Three planets turn on hardened 2.5 mm pins, 6.93 mm off the axis, and this piece holds the pins and passes their torque, at most 0.35 Nm, to a sun gear on its other side. The sun ends in a spline of 8 teeth, module 0.5 with a profile shift of +0.5, thinned by 0.03 mm and 4.4 mm across, behind running teeth 5.3 mm across. It floats at up to 1,000 rpm without a bearing, inside ring gear teeth with a 22.4 mm tip circle and in a 3.4 mm gap between two sets of planets, and is needed 20,000 times a year.

The load is small: 350 / (3 x 6.93) = 17 N on each pin. What matters is three true pin holes and a toothed socket, at low cost. A flat disc of sintered steel gives both, since the press forms socket and holes, which are then only broached and reamed to size.

The disc is 3 mm thick, which leaves 0.2 mm of play on each side and grips each pin over 2.8 mm. At 21 mm across it keeps 2.3 mm of wall outside the pin holes and stays 0.7 mm clear of the ring's teeth, so it can float.

The pin holes are 0.015 mm under size and have a lead-in on the planets' side, where the pins enter. The socket grips the spline on tips and flanks and is free at the roots. Its mouth opens to only 4.5 mm, so the face round it still stops the sun's 5.3 mm teeth.

The model, in build123d:

```python
"""Input carrier."""

from math import acos, cos, degrees, pi, radians, sin, tan
from build123d import *

SINTER_PRESS = 0.015
MODULE = 0.5
PRESSURE_ANGLE = 20
THINNING = 0.03
FAST_SUN = (8, 0.5, 5.3)
FAST_ARM = 6.93
IN_PIN = 2.5
IN_CARRIER_T = 3
PIN_LEAD_IN = 0.2
CARRIER_D = 21
FAST_SPLINE_D = 4.4
SPLINE_SHIFT = 0.1
SPLINE_MOUTH = 0.1
FLANK_PRESS = 0.01


def polar(radius, angle):
    return radius * cos(radians(angle)), radius * sin(radians(angle))


def lean(height, draft):
    return height * tan(radians(draft))


def bolt_circle(diameter, count, start=0):
    return [polar(diameter / 2, start + 360 * k / count) for k in range(count)]


def half_section(*corners):
    """Half of a round piece's section, from corners (diameter, z) or (diameter, z, fillet radius)."""
    with BuildSketch(Plane.XZ) as section:
        with BuildLine():
            Polyline([(c[0] / 2, c[1]) for c in corners], close=True)
        make_face()
        for d, z, radius in (c for c in corners if len(c) == 3):
            fillet(section.vertices().sort_by_distance((d / 2, z, 0))[0], radius)
    return section.sketch


def turned(*corners):
    with BuildPart() as piece:
        revolve(half_section(*corners), Axis.Z)
    return piece.part


def countersink(mouth):
    return turned((0, 0), (mouth, 0), (0, mouth / 2))


def downward(points, z):
    return [Location((x, y, z), (180, 0, 0)) for x, y in points]


def toothed(teeth, shift, tip_d, root_d=None, thinning=THINNING, full_root=False):
    """Involute outline with rounded roots and a tooth on +x; a full root is one arc between the flanks' ends on the base circle."""
    alpha, pitch_r = radians(PRESSURE_ANGLE), MODULE * teeth / 2
    base_r, tip_r = pitch_r * cos(alpha), tip_d / 2
    root_r = root_d / 2 if root_d else pitch_r - MODULE * (1.25 - shift)
    foot_r = root_r if root_d else base_r if full_root else root_r + 0.2 * MODULE
    thickness = MODULE * (pi / 2 + 2 * shift * tan(alpha)) - thinning

    def half_angle(r):
        roll = acos(min(base_r / r, 1))
        return degrees(thickness / (2 * pitch_r) + tan(alpha) - alpha - tan(roll) + roll)

    start_r = base_r if base_r > foot_r + 0.1 * MODULE else foot_r
    radii = [start_r + (tip_r - start_r) * k / 4 for k in range(5)]
    with BuildSketch() as outline:
        with BuildLine():
            for k in range(teeth):
                mid, pitch = 360 * k / teeth, 360 / teeth
                for side in (-1, 1):
                    flank = [polar(r, mid + side * half_angle(r)) for r in radii]
                    Spline(flank)
                    if start_r > foot_r:
                        Line(polar(foot_r, mid + side * half_angle(foot_r)), flank[0])
                ThreePointArc(polar(tip_r, mid - half_angle(tip_r)), polar(tip_r, mid), polar(tip_r, mid + half_angle(tip_r)))
                ThreePointArc(polar(foot_r, mid + half_angle(foot_r)), polar(root_r, mid + pitch / 2),
                              polar(foot_r, mid + pitch - half_angle(foot_r)))
        make_face()
    return outline.sketch


def carrier(outer, thickness, arm, pin_d, bore, stock=0):
    """A planet carrier; its pins are pressed in from the top until they stand flush on the anvil below."""
    with BuildPart() as disc:
        with BuildSketch():
            Circle(outer / 2)
            add(bore, mode=Mode.SUBTRACT)
            with PolarLocations(arm, 3):
                Circle((pin_d - SINTER_PRESS) / 2 - stock, mode=Mode.SUBTRACT)
        extrude(amount=thickness)
        if not stock:
            with Locations(*downward(bolt_circle(2 * arm, 3), thickness)):
                add(countersink(pin_d + 2 * PIN_LEAD_IN), mode=Mode.SUBTRACT)
    return disc.part


def spline_socket(sun, outer):
    """The hole that takes a sun's teeth, tight on their tips and flanks and free at their roots."""
    teeth, shift, tip_d = sun
    thinning = THINNING + FLANK_PRESS + lean(2 * MODULE * SPLINE_SHIFT, PRESSURE_ANGLE)
    with BuildSketch() as socket:
        add(toothed(teeth, shift + SPLINE_SHIFT, tip_d, thinning=thinning))
        Circle((outer - SINTER_PRESS) / 2, mode=Mode.INTERSECT)
    return socket.sketch


thickness = IN_CARRIER_T
pin_d = IN_PIN
sun = FAST_SUN
spline_d = FAST_SPLINE_D

with BuildPart() as disc:
    add(carrier(CARRIER_D, thickness, FAST_ARM, pin_d, spline_socket(sun, spline_d)))
    add(countersink(spline_d + SPLINE_MOUTH), mode=Mode.SUBTRACT)

result = disc.part
```
